- Holds an optical start button at the front edge of a parts tray, where an operator touches it in every cycle.
- Tray edge: steel, 10 mm thick, with two M5 threads 36 mm apart in the middle of its thickness.
- Button: M30 thread pointing down, panel nut 36 mm across flats. It sits under a plastic cover whose foot is 100 mm wide and 76 mm deep, centred on the thread.
- The whole cover must stand in front of the tray's edge, its foot no more than 25 mm above the tray's top.
- Load: a hand leaning with 100 N on the cover's outer edge.
- Bare hands all day; it must not chip or rust.
- 2 in a year.

Paint would wear off under hands, so this is 3 mm stainless sheet, laser-cut, bent once and tumbled.

The cover reaches 38 mm back from the button, so I put the 30.5 mm hole 42 mm out, which leaves 4 mm to the tray's edge. The nut then turns 18 mm clear of the upright leg. The shelf is 66 mm wide and 74 mm deep, and its top is 16 mm above the tray.

A hand on the cover's outer edge acts 80 mm from the tray's edge. The leg is weakest across its screw holes, where 55 mm of width is left: 100 x 80 / (55 x 3² / 6) = 97 MPa, under half the steel's yield. Two 5.5 mm holes match the threads in the tray's edge. The leg runs on down to 28 mm below the tray's top. The shelf's front corners are rounded to 5 mm. The leg's two lower corners hang 18 mm below the tray's underside, where bare hands would catch on square ones, so they are rounded to 5 mm too.

The model, in build123d:

```python
"""Start bracket. y = 0 is the tray's edge, z = 0 its top."""

import math
from build123d import *

EX, EY, EZ = Vector(1, 0, 0), Vector(0, 1, 0), Vector(0, 0, 1)
SIDES = (-1, 1)
CLEAR = {3: 3.4, 4: 4.5, 5: 5.5, 6: 6.6, 8: 9, 10: 11, 16: 17.5}
SHEET_CORNER = 5
TRAY_T = 10
START_OUT = 42
START_T = 3
START_SCREWS = 18


def about(size, middle=0):
    """From and to of a size that is centred."""
    return middle - size / 2, middle + size / 2


def outline(corners):
    """A sketch through corners (x, y) or (x, y, radius)."""
    with BuildSketch() as sketch:
        with BuildLine():
            Polyline(*[c[:2] for c in corners], close=True)
        make_face()
        for radius in sorted({c[2] for c in corners if len(c) > 2 and c[2]}):
            fillet([v for v in sketch.vertices() if any(c[2:] == (radius,) and math.dist(c[:2], (v.X, v.Y)) < 0.001 for c in corners)], radius)
    return sketch.sketch


def rounded(xs, ys, radius=0):
    """A rectangular sketch from and to."""
    width, height = abs(xs[1] - xs[0]), abs(ys[1] - ys[0])
    with BuildSketch() as sketch:
        with Locations((sum(xs) / 2, sum(ys) / 2)):
            if radius:
                RectangleRounded(width, height, radius)
            else:
                Rectangle(width, height)
    return sketch.sketch


def prism(sketch, span, along=EZ, mode=Mode.ADD):
    """Extrudes a sketch over span; it is drawn in x, y (along EZ), x, z (along EY) or y, z (along EX)."""
    plane = Plane.XY if along == EZ else Plane.XZ if along == EY else Plane.YZ
    extrude(Pos(along * span[0]) * (plane * sketch), amount=span[1] - span[0], dir=along, mode=mode)


def block(xs, ys, zs, radius=0, along=EZ, mode=Mode.ADD):
    """A block from and to, its edges along one axis rounded."""
    first, second, span = (xs, ys, zs) if along == EZ else (xs, zs, ys) if along == EY else (ys, zs, xs)
    prism(rounded(first, second, radius), span, along, mode)


def boss(points, way, d, length, mode=Mode.ADD):
    """Cylinders that start at the points."""
    with Locations(*[Plane(p, z_dir=way) for p in points]):
        Cylinder(d / 2, length, align=(Align.CENTER, Align.CENTER, Align.MIN), mode=mode)


def bore(points, way, d, depth):
    boss(points, way, d, depth, Mode.SUBTRACT)


def folded(path, t, radius=None):
    """The section of a bent sheet: path is its outer face, turning left; the metal lies to the left of it."""
    radius, points = radius or t, [Vector(*p) for p in path]
    ways = [(b - a).normalized() for a, b in zip(points, points[1:])]
    lefts = [EZ.cross(w) for w in ways]
    outer, inner = [path[0]], [tuple(points[0] + lefts[0] * t)[:2]]
    for point, before, after, a, b in zip(points[1:], ways, ways[1:], lefts, lefts[1:]):
        left = before.cross(after).Z > 0
        other = point + (a + b) * (t / (1 + a.dot(b)))
        outer.append((point.X, point.Y, radius + t if left else radius))
        inner.append((other.X, other.Y, radius if left else radius + t))
    return outline([*outer, path[-1], tuple(points[-1] + lefts[-1] * t)[:2], *inner[::-1]])


START_TOP = 16

with BuildPart() as part:
    prism(folded([(0, -28), (0, START_TOP), (-START_OUT - 32, START_TOP)], START_T), about(66), EX)
    block(about(66), (-START_OUT - 32, 20), about(80), SHEET_CORNER, mode=Mode.INTERSECT)
    block(about(66), about(160), (-28, 40), SHEET_CORNER, EY, Mode.INTERSECT)  # the leg's lower corners, which hands can reach
    bore([(k * START_SCREWS, 0, -TRAY_T / 2) for k in SIDES], -EY, CLEAR[5], START_T)
    bore([(0, -START_OUT, START_TOP)], -EZ, 30.5, START_T)  # M30 button

result = part.part
```
